A long 60 mm tube inside a robot's forearm needs centring in a 75 mm sleeve that turns together with it, at a place that starts 61 mm from the tube's rear end. Four motor leads, of 7, 5, 7 and 5 mm, must pass the same place side by side along the tube, held so that they can't creep round it. The space is dry, the load is little more than the tube's weight of about 0.35 kg, and 500 are needed each year.

Nothing slides here in service, since tube and sleeve turn as one. The collar only fills the ring between them. It is turned from 6061 tube, 60.05 mm inside so that it slips on with room for a film of adhesive, and 74.95 mm outside to enter the sleeve freely.

The leads add up to 24 mm, so a 25 mm gap is milled through the whole wall. The wall is 7.45 mm, just over the thickest lead, and the two flanks of the gap keep the band in its place round the tube.

What remains is an open ring of about 310 degrees, which still centres the tube on every side. A length of 16 mm keeps it square on the tube while the adhesive sets. The ends have 1 mm chamfers to find the sleeve, and tumbling takes the burrs off the gap, where they would cut the leads.

The part in FreeCAD (millimetres):

```python
"""Tube collar. z = 0 is its rear end, 61 mm forward of the tube's rear end; z runs forward along the tube, and the gap looks to +x."""

import FreeCAD as App
import Part
from FreeCAD import Vector

PLAY = 0.1  # in diameter: half of it on the tube, half in the sleeve


def ring(bore, outside, z0, z1, chamfer=0.3):
    r0, r1 = bore / 2, outside / 2
    points = [
        Vector(r0 + chamfer, 0, z0),
        Vector(r1 - chamfer, 0, z0),
        Vector(r1, 0, z0 + chamfer),
        Vector(r1, 0, z1 - chamfer),
        Vector(r1 - chamfer, 0, z1),
        Vector(r0 + chamfer, 0, z1),
        Vector(r0, 0, z1 - chamfer),
        Vector(r0, 0, z0 + chamfer),
    ]
    face = Part.Face(Part.makePolygon(points + points[:1]))
    return face.revolve(Vector(0, 0, 0), Vector(0, 0, 1), 360)


GUIDE_D = 60
COLLAR_LENGTH = 16
COLLAR_GAP = 25

SLEEVE_BORE = 75
TUBE_COLLAR = ring(GUIDE_D + PLAY / 2, SLEEVE_BORE - PLAY / 2, 0, COLLAR_LENGTH, 1)

# gap for the wrist leads
depth = 12
gap = Part.makeBox(depth, COLLAR_GAP, COLLAR_LENGTH + 14, Vector(SLEEVE_BORE / 2 - depth, -COLLAR_GAP / 2, -7))

result = TUBE_COLLAR.cut(gap)
Part.show(result)
```
